An electron microscope's objective lens has its coil in air and its pole tips in vacuum at 10⁻⁵ mbar. I need the ring that parts the two.

It fills the space between the lens's iron core, Ø60, and the iron yoke round it, bore Ø115. Both are concentric. The ring rests on a ledge in the yoke that runs from Ø100 to Ø115. Take that ledge as the height datum. Vacuum is below, air above. The coil begins on top of the ring, so every millimetre of height is lost to the winding.

The magnetic field must cross at the pole tips further down, not here. The ring is dropped in from above, and then the core is lowered through it. Standard O-rings 110 × 3 and 59.5 × 3 are in stock for it. The coil gives off about 4 W. Nothing moves in use. Plan for 60 a year.

Iron or plain steel is ruled out, because the ring bridges core and yoke and would lead the field past the pole tips. Bronze is not magnetic, holds its shape and is clean in vacuum. Cored bar saves drilling out the middle.

Each edge has a groove for one O-ring. The outer groove's floor is Ø110.2 in the Ø115 bore, the inner one's Ø64.8 round the Ø60 core. Both leave 2.4 mm for a 3 mm cord, a squeeze of 20%.

The ring is 10 mm high. The grooves are 3.6 wide and leave 3.2 mm of metal above and below. More height would only take room from the coil.

It needs no screws. Air presses it onto the ledge with π/4 × (115² − 60²) × 0.101 = 760 N. The metal has 0.05 mm of play a side at core and yoke, so it drops in by hand and the core passes through without jamming.

The part in FreeCAD (millimetres):

```python
"""Gap ring."""

import FreeCAD as App
import Part
from FreeCAD import Vector

lens_bore = 115
gap_ring_h = 10
lens_core = 60


def stepped(z, *steps):
    """A shaft from height z, in steps of (diameter, up to height)."""
    cylinders = []
    for d, to in steps:
        cylinders.append(Part.makeCylinder(d / 2, to - z, Vector(0, 0, z)))
        z = to
    return cylinders[0].multiFuse(cylinders[1:]).removeSplitter()


def make_gap_ring():  # keeps the coil out of the vacuum
    low, high, deep = gap_ring_h / 2 - 1.8, gap_ring_h / 2 + 1.8, 4.8
    part = stepped(0, (lens_bore - 0.1, low), (lens_bore - deep, high), (lens_bore - 0.1, gap_ring_h))
    bore = stepped(0, (lens_core + 0.1, low), (lens_core + deep, high), (lens_core + 0.1, gap_ring_h))
    return part.cut(bore).removeSplitter()


result = make_gap_ring()
Part.show(result)
```
